Design the 10 L liquid tank of a spraying drone. Datum: floor level under the drone's centre; x across, y to the rear, z up, in mm.

- Four 20 mm legs carry it by hangers at x ±181, y ±71, z 336. The legs splay outward by 19°.
- Two battery packs, 94 x 216 x 58 each, lie on top on a screwed tray, tops near z 420. Rain must not stand under them.
- Filler neck: needs a 112 mm hole at y -199, z 381. Outlet neck: a 25 mm hole underneath, in front.
- A pump 57 deep with its mounts hangs under the rear. Folded spray rods pass there below z 190.
- A flow meter sits on the rear wall.
- Hangers, pump and meter are screwed to closed bosses, which are spin-welded into the tank's wall. Four M6 bosses for the hangers need 14 mm holes; six M4 bosses, four for the pump and two for the meter, need 12 mm holes.
- Loads: 10 kg of liquid, 5.1 kg of packs; vented.
- Crop chemicals; the level should show.
- 600 a year.

A closed hollow of this size, at 600 a year, suits rotational moulding. Natural HDPE resists the chemicals and shows the level. The wall is 3 mm, and the mould parts along the widest line.

The floor is lowest at z 208, round the outlet hole at y -107. From there it rises 16° to the rear. Liquid runs to the outlet, and the pump stays above z 190; under a flat floor it would hang to about 151.

The flanks lean by 19°, parallel to the legs, so all hangers are alike. A recess of 202 × 226 mm, with its floor at 352.5, takes the packs, and two sloping gutters drain it to the rear. Four blind seats for the tray's inserts are formed by pins along the mould's pull.

A nose carries the filler ahead of the packs. Its hole is milled; those for outlet, hangers, pump and meter are drilled in one jig. Each flank has a finger grip.

The model, in build123d:

```python
"""Tank."""

import functools
import math
from build123d import *

def sin(degrees):
    return math.sin(math.radians(degrees))


def cos(degrees):
    return math.cos(math.radians(degrees))


def tan(degrees):
    return math.tan(math.radians(degrees))


def hole(at, along, d, depth, **finish):
    """A drilled hole, to the depth of its full diameter. finish: tap, tap_depth, pitch, ream, countersink, or angle=180 for a flat floor."""
    return dict(at=tuple(at), along=tuple(along), d=d, depth=depth, **finish)


UP = (0, 0, 1)
ALONG_X = (1, 0, 0)
ALONG_Y = (0, 1, 0)
STAR = 123  # from the centre across to each leg's axis, at the height BELLY_Z
PLATE_T = 2
SADDLE_H = 18
LOWER_Z = 524
BELLY_TOP = LOWER_Z - SADDLE_H
BELLY_Z = BELLY_TOP - PLATE_T
CROSSING = STAR * tan(30)  # from the centre to the front or rear to each leg's axis
LEG_SPLAY = 19
HANGER_AT = 178
TANK_WALL, TANK_EDGE, TANK_BLEND = 3, 7, 4
TANK_DECK, TANK_FLOOR, TANK_REAR = 384, 208, 177
FLANK = (156, 0, 318)
KEEL, KEEL_RISE = (0, -82, TANK_FLOOR), 16
TANK_FACETS = [
    ((0, 0, TANK_DECK), 0, 90), ((0, 0, TANK_FLOOR), 0, -90), (FLANK, 0, LEG_SPLAY), ((162, 0, 297), 0, -43),
    ((128, -103, TANK_DECK), -40, 35), ((0, -133, TANK_DECK), -90, 50), ((158, -139, 318), -61, -17), ((0, -186, 280), -90, -19), ((0, -177, 251), -90, -47),
    (KEEL, 90, KEEL_RISE - 90), ((0, TANK_REAR, 325), 90, 0), ((160, 127, 305), 42, 3), ((160, 127, 298), 57, -28),
]
BELT_FACETS = [((0, 0, 315), 0, 90), ((169, 0, 305), 0, 2), ((166, 0, 296), 0, -41), ((0, 0, 290), 0, -90), ((0, -104, 305), -90, 2), ((0, 104, 305), 90, 2)]
NOSE_W, NOSE_TOP, NOSE_ROOT, CHIN = 138, 381, -105, ((0, -247, 352), -90, -42)
CHIN_BAND = [((0, -194, 280), -90, -19), ((0, -180, 248), -90, -47)]  # the nose runs on under its chin as a raised band
BAY_SIZE, BAY_Y, BAY_FLOOR = (202, 226), 12, 352.5
DRAIN_X, DRAIN_W, DRAIN_FALL = 56, 22, 3  # two gutters drain the bay to the rear
GRIP_W, GRIP_FOOT, GRIP_DEPTH = 56, 342, 6
FILLER_Y = -199
OUTLET_Y = -107
FILLER_MOUTH = 112
OUTLET_MOUTH = 25
HANGER_REACH = (STAR + HANGER_AT * sin(LEG_SPLAY) - FLANK[0]) * cos(LEG_SPLAY) + (BELLY_Z - HANGER_AT * cos(LEG_SPLAY) - FLANK[2]) * sin(LEG_SPLAY)  # from a leg to the flank
INSERTS = {4: (10, 2.5, 6, 10), 6: (15, 1.5, 9, 13)}  # flange, its thickness, seat, length in the seat
INSERT_ROOM = 1
BOSSES = {4: (16, 12), 6: (18, 14)}
PUMP_AT, PUMP_FEET = (-8, 200), [(x, y) for x in (-2, 46) for y in (-31, 31)]  # across and up the keel
METER_AT = (-25, 325)
METER_EARS = [(-23, 0), (23, 0)]
TRAY_SCREWS = [(x, y) for x in (-78, 78) for y in (-90, 90)]
HIGH = (Align.CENTER, Align.CENTER, Align.MAX)
BOTH = (-1, 1)


def turned(profile):
    """The solid of a half section (radius, z) about Z."""
    with BuildPart() as piece:
        with BuildSketch(Plane.XZ):
            with BuildLine():
                Polyline(*profile, close=True)
            make_face()
        revolve(axis=Axis.Z)
    return piece.part


def drilled(holes):
    """What the holes take away; threads stand at their major diameter."""
    solids = []
    for h in holes:
        r, depth = h.get("ream", h["d"]) / 2, h["depth"]
        point = 0 if h.get("angle") == 180 else h["d"] / 2 / tan(59)
        wall = [(r, -1), (r, depth)]
        if "tap" in h:
            wall = [(h["tap"] / 2, -1), (h["tap"] / 2, h["tap_depth"])] + [(r, h["tap_depth"]), (r, depth)] * (depth > h["tap_depth"])
        if "countersink" in h:
            wall = [(h["countersink"] / 2, -1), (h["countersink"] / 2, 0), (r, h["countersink"] / 2 - r), (r, depth)]
        solids.append(Plane(h["at"], z_dir=h["along"]) * turned([(0, -1), *wall, (0, depth + point)]))
    return solids


def facet(point, bearing, rise, inset=0, side=1):
    normal = Vector(side * cos(bearing) * cos(rise), sin(bearing) * cos(rise), sin(rise))
    return Plane(Vector(side * point[0], *point[1:]) - normal * inset, z_dir=normal)


def faceted(facets, inset):
    """A block cut back to its facets, with round edges; inset takes a wall off it."""
    with BuildPart() as block:
        with Locations((0, 0, 300)):
            Box(600, 600, 400)
        for row in facets:
            for side in BOTH[abs(row[1]) == 90 or abs(row[2]) == 90:]:
                split(bisect_by=facet(*row, TANK_EDGE, side), keep=Keep.BOTTOM)
        offset(amount=TANK_EDGE - inset, kind=Kind.ARC)
    return block.part


def tank_nose(inset):
    with BuildPart() as nose:
        with BuildSketch(Plane.XY.offset(NOSE_TOP - TANK_EDGE)):
            with BuildLine():
                r = NOSE_W / 2 - TANK_EDGE
                Polyline((r, FILLER_Y), (r, NOSE_ROOT), (-r, NOSE_ROOT), (-r, FILLER_Y))
                ThreePointArc((-r, FILLER_Y), (0, FILLER_Y - r), (r, FILLER_Y))
            make_face()
        extrude(amount=TANK_FLOOR + 30 - NOSE_TOP)
        band = split(nose.part, facet(*CHIN_BAND[0], TANK_EDGE), keep=Keep.BOTTOM, mode=Mode.PRIVATE)
        split(bisect_by=facet(*CHIN, TANK_EDGE), keep=Keep.BOTTOM)
        add(band)
        split(bisect_by=facet(*CHIN_BAND[1], TANK_EDGE), keep=Keep.BOTTOM)
        offset(amount=TANK_EDGE - inset, kind=Kind.ARC)
    return nose.part


def tank_hollows(inset):
    """The battery bay with its gutters, and a finger grip in each flank."""
    with BuildPart() as bay:
        with BuildSketch(Plane.XY.offset(BAY_FLOOR + 3)):
            with Locations((0, BAY_Y)):
                RectangleRounded(BAY_SIZE[0] - 6, BAY_SIZE[1] - 6, 6)
        extrude(amount=50, taper=-3)
        offset(amount=3 + inset, kind=Kind.ARC)
    gutters = []
    for side in BOTH:
        with BuildPart() as gutter:
            with BuildSketch(Plane(Location((side * DRAIN_X, BAY_Y + BAY_SIZE[1] / 2 - 14, BAY_FLOOR + 5.6), (-DRAIN_FALL, 0, 0)))):
                Rectangle(DRAIN_W - 12, 90, align=(Align.CENTER, Align.MIN))
            extrude(amount=50, taper=-4)
            offset(amount=6 + inset, kind=Kind.ARC)
        gutters.append(gutter.part)
    grips = []
    for side in BOTH:
        flank = facet(FLANK, 0, LEG_SPLAY, GRIP_DEPTH - 16, side)
        uphill = Vector(-side * sin(LEG_SPLAY), 0, cos(LEG_SPLAY))
        with BuildPart() as grip:
            with Locations(Plane(flank.origin + uphill * ((GRIP_FOOT - FLANK[2]) / cos(LEG_SPLAY) + 8), x_dir=uphill, z_dir=flank.z_dir)):
                Box(70, GRIP_W - 24, 20, align=(Align.MIN, Align.CENTER, Align.MIN))
            offset(amount=16 + inset, kind=Kind.ARC)
        grips.append(grip.part)
    return [bay.part, *gutters, *grips]


@functools.cache
def tank_form(inset):
    """The tank's outside, or with inset the room in it."""
    with BuildPart() as form:
        add(faceted(TANK_FACETS, inset))
        for bulge in (tank_nose(inset), faceted(BELT_FACETS, inset)):
            before = form.part
            add(bulge)
            fillet(new_edges(before, bulge, combined=form.part), TANK_BLEND + inset)
        add(tank_hollows(inset), mode=Mode.SUBTRACT)
    return form.part


def keel_plane():
    """The pump's seat under the tank; z points away from the tank."""
    uphill = Vector(0, cos(KEEL_RISE), sin(KEEL_RISE))
    return Plane(Vector(KEEL) + Vector(PUMP_AT[0], 0, 0) + uphill * PUMP_AT[1], x_dir=ALONG_X, z_dir=(0, sin(KEEL_RISE), -cos(KEEL_RISE))).location


def rear_plane():
    """The flow meter's seat behind the tank."""
    return Plane((METER_AT[0], TANK_REAR, METER_AT[1]), x_dir=(-1, 0, 0), z_dir=ALONG_Y).location


def leg_frames():
    """Each leg's axis at the height BELLY_Z: z runs up the leg, x away from the tank."""
    return [Rot(0, 0, turn) * Location((STAR, y * CROSSING, BELLY_Z), (0, -LEG_SPLAY, 0)) for turn in (0, 180) for y in BOTH]


def boss_places(size):
    """Where the welded bosses sit on the tank's skin; z points outward."""
    if size == 6:
        return [leg * Location((-HANGER_REACH, 0, -HANGER_AT), (0, 90, 0)) for leg in leg_frames()]
    return [*[keel_plane() * Pos(*at) for at in PUMP_FEET], *[rear_plane() * Pos(*at) for at in METER_EARS]]


def tray_places():
    return [Pos(x, BAY_Y + y, BAY_FLOOR) for x, y in TRAY_SCREWS]


def insert_seats(wall=0):
    """The pins that form the blind seats for the tray's inserts, or with wall the bosses that build up on them."""
    _, _, seat, length = INSERTS[4]
    with BuildPart() as pin:
        Cylinder(seat / 2 + wall, length + INSERT_ROOM + wall, align=HIGH)
        if wall:
            fillet(pin.edges().sort_by(Axis.Z)[0], wall)
    return [place * pin.part for place in tray_places()]


def tank_holes():
    """For the outlet's neck, and for the bosses."""
    bosses = [hole(place.position, -Axis.Z.located(place).direction, d, TANK_WALL + 2) for size, (_, d) in BOSSES.items() for place in boss_places(size)]
    return [hole((0, OUTLET_Y, TANK_FLOOR), UP, OUTLET_MOUTH, TANK_WALL + 2), *bosses]


def tank_moulding():
    with BuildPart() as tank:
        add(tank_form(0))
        add(tank_form(TANK_WALL) - insert_seats(TANK_WALL), mode=Mode.SUBTRACT)
        add(insert_seats(), mode=Mode.SUBTRACT)
    return tank.part


with BuildPart() as tank:
    add(tank_moulding())
    with Locations((0, FILLER_Y, NOSE_TOP)):
        Cylinder(FILLER_MOUTH / 2, 2 * TANK_WALL + 1, mode=Mode.SUBTRACT)
    add(drilled(tank_holes()), mode=Mode.SUBTRACT)

result = tank.part
```
